A robot's wheel is an aluminium hub in two halves with a rubber tyre between their flanges, and this nut pulls the halves together until they meet, squeezing the tyre by 3.4 mm. It runs on the axle's M8 × 1.25 thread, which starts 2 mm below the hub's seat and ends 9 mm above it. The seat is the floor of a recess 34 mm across and 9 mm deep, flat out to 28 mm but for two 3.3 mm holes 14 mm apart, and the tyre's sidewall, 13 mm above the seat, must remain the outermost point. The wheel reverses constantly with up to 1.05 N m, indoors and dry; the nut is undone whenever a tyre is changed, and two are needed a year.

A plain M8 hexagon nut would press on a narrow ring and mark the aluminium each time a tyre is changed. I give this one a round rim 19 mm across and 3.5 mm thick. Allowing for the chamfers and the two holes it bears on about 190 mm², so a 3 kN clamp is only 16 MPa.

It is 9 mm long, which uses all the thread above the seat and ends level with the axle, 4 mm inside the tyre's sidewall.

Above the rim are two milled flats, 13 mm apart and 5.5 mm high. They lie wholly inside the recess, where a flat spanner can't swing, so the nut needs a slotted tube key. I accept that tool to keep the wheel's face clear.

C45 is turned, tapped and phosphated against rust. Because the drive keeps reversing, the thread gets a medium locker.

CAD program (CadQuery, mm):

```python
"""Wheel nut."""

import cadquery as cq

EDGE = 0.3  # chamfer round the outside, at both ends
NUT_D, NUT_L, NUT_FLATS, NUT_RIM = 19, 9, 13, 3.5
AXLE_D = 8

nut = cq.Workplane("XY").circle(NUT_D / 2).extrude(NUT_L)
nut = nut.edges("%CIRCLE").chamfer(EDGE)

flats = (
    cq.Workplane("XY", origin=(0, 0, NUT_RIM))
    .pushPoints([(0, -(NUT_FLATS + NUT_D) / 2), (0, (NUT_FLATS + NUT_D) / 2)])
    .rect(NUT_D, NUT_D)
    .extrude(NUT_L)
)
nut = nut.cut(flats)
nut = nut.faces(">Z").workplane(origin=(0, 0, NUT_L)).hole(AXLE_D)  # M8

result = nut
```
